- Job: fixes the docking port of a walking robot arm to a test rig.
- Datum: port centre, x across the channel, z up from the underside.
- Lies on two rails beside an open channel (x within ±47.5 mm). M6 slot nuts at (±58, ±100), (±134, ±70), (±134, ±100).
- Carries a docking ring, 200 mm outside. Its six M6 screws come from above on a radius of 92 mm at 3, 57, 123, 177, 243 and 297°; two 5 mm dowels on 93 mm at -5 and 185°.
- Carries a contact board, 62 mm across, on three M3 screws at a radius of 26 mm (90, 210, 330°). Its leads, and a hexagon bit from below, pass through the middle.
- Carries two marker arms, with M5 screws at (±124, ±36).
- Load: 530 N m of tilt in any direction.
- Carried by hand, so mass counts. Dry hall. 10 a year.

The tilt has to pass through the ring's screws. The worst one pulls 2 × 530 / (6 × 0.092) = 1.9 kN, and 12 mm of 6061 gives an M6 thread almost two diameters of grip.

At 292 × 234 mm, the outer rail screws keep 12 mm to the ends and 17 mm to the sides. The plate is milled from both faces.

Full thickness stays under the ring's screws. Inside them, an annular pocket from 31 to 80 mm radius is cut 9.5 mm deep from below and leaves a 2.5 mm floor. Two pockets of 42 × 58 mm near the ends have the same depth, and stop 4.5 mm short of the marker arms' threads. Four windows go right through outside a radius of 103 mm.

The 40 mm hole in the middle passes leads and bit, and leaves 4.5 mm beside the board's M3 threads. The dowel holes are 4.98 mm, a press fit. Eight further 6.6 mm holes are spare.

CAD program (build123d, mm):

```python
"""Port plate."""

import math
from build123d import *

PRESS = 0.01
CLEAR = {3: 3.4, 4: 4.5, 5: 5.5, 6: 6.6, 8: 9}  # ISO 273 medium
PLATE_L, PLATE_W, PLATE_T, PLATE_CORNER, PLATE_EDGE, PLATE_HOLE_R = 292, 234, 12, 6, 1, 20
PLATE_WINDOW = (40, 50, 122, 88)
PLATE_LAND_R = 103
PLATE_POCKET_R = (31, 80)
PLATE_POCKET_DEEP = 9.5
END_POCKET_X, END_POCKET = 120, (42, 58, 8)  # underneath
RAIL_SCREWS = [(sx * x, sy * y) for sx in (1, -1) for sy in (1, -1) for x, y in ((134, 100), (58, 100), (134, 70))]
SPARE_HOLES = [(sx * x, sy * 102) for sx in (1, -1) for sy in (1, -1) for x in (82, 110)]
ARM_SCREWS = [(124, -36), (124, 36)]
LUGS = (270, 30, 150)
DOWEL_D = 5
DOWEL_SEAT = DOWEL_D - 2 * PRESS
PORT_BOLT_R = 92
PORT_DOWEL_R = 93
UP = (Align.CENTER, Align.CENTER, Align.MIN)


def turn(point, angle):
    c, s = math.cos(math.radians(angle)), math.sin(math.radians(angle))
    return (point[0] * c - point[1] * s, point[0] * s + point[1] * c, *point[2:])


def circle(r, count, start=0):
    return [turn((r, 0), start + 360 * k / count) for k in range(count)]


PORT_BOLTS = [turn((PORT_BOLT_R, 0), a + side) for a in LUGS for side in (-27, 27)]
PORT_DOWELS = [turn((PORT_DOWEL_R, 0), a + side) for a, side in zip(LUGS[1:], (-35, 35))]
PORT_POSTS = circle(26, 3, 90)


def outline(points, plane=Plane.XZ):
    """A closed sketch through the points; a third number chamfers that corner."""
    with BuildSketch(plane) as sketch:
        with BuildLine():
            Polyline(*corners(points), close=True)
        make_face()
    return sketch.sketch


def corners(points):
    found = []
    for before, here, after in zip([points[-1], *points], points, [*points[1:], points[0]]):
        if len(here) == 2:
            found.append(here)
            continue
        for other in (before, after):
            share = here[2] / math.dist(here[:2], other[:2])
            found.append((here[0] + (other[0] - here[0]) * share, here[1] + (other[1] - here[1]) * share))
    return found


def band(r0, r1, z0, z1):
    return [(r0, z0), (r1, z0), (r1, z1), (r0, z1)]


def drill(points, way, d, depth):
    with Locations(*[Plane(p, z_dir=way) for p in points]):
        Cylinder(d / 2, depth, align=UP, mode=Mode.SUBTRACT)


def through(spots, d, z0, z1):
    drill([(x, y, z0) for x, y in spots], (0, 0, 1), d, z1 - z0)


def plate_window():
    x0, y0, x1, y1 = PLATE_WINDOW
    with BuildSketch() as window:
        Polygon((x0, y0), (x1, y0), (x1, y1), (x0, y1), align=None)
        Circle(PLATE_LAND_R, mode=Mode.SUBTRACT)
        fillet(window.vertices(), 5)
    return window.sketch


with BuildPart() as plate:
    with BuildSketch():
        RectangleRounded(PLATE_L, PLATE_W, PLATE_CORNER)
        Circle(PLATE_HOLE_R, mode=Mode.SUBTRACT)
        with BuildSketch(mode=Mode.SUBTRACT):
            add(plate_window())
            mirror(about=Plane.YZ)
            mirror(about=Plane.XZ)
    extrude(amount=PLATE_T)
    chamfer(plate.faces().sort_by(Axis.Z)[-1].outer_wire().edges(), PLATE_EDGE)
    through(RAIL_SCREWS + SPARE_HOLES, CLEAR[6], 0, PLATE_T)
    through(PORT_BOLTS, 6, 0, PLATE_T)
    revolve(outline(band(*PLATE_POCKET_R, 0, PLATE_POCKET_DEEP)), Axis.Z, mode=Mode.SUBTRACT)
    with BuildSketch():
        with PolarLocations(END_POCKET_X, 2):
            RectangleRounded(*END_POCKET)
    extrude(amount=PLATE_POCKET_DEEP, mode=Mode.SUBTRACT)
    through(PORT_DOWELS, DOWEL_SEAT, 0, PLATE_T)
    through([turn(p, a) for a in (0, 180) for p in ARM_SCREWS], 5, 0, PLATE_T)
    through(PORT_POSTS, 3, 0, PLATE_T)

result = plate.part
```
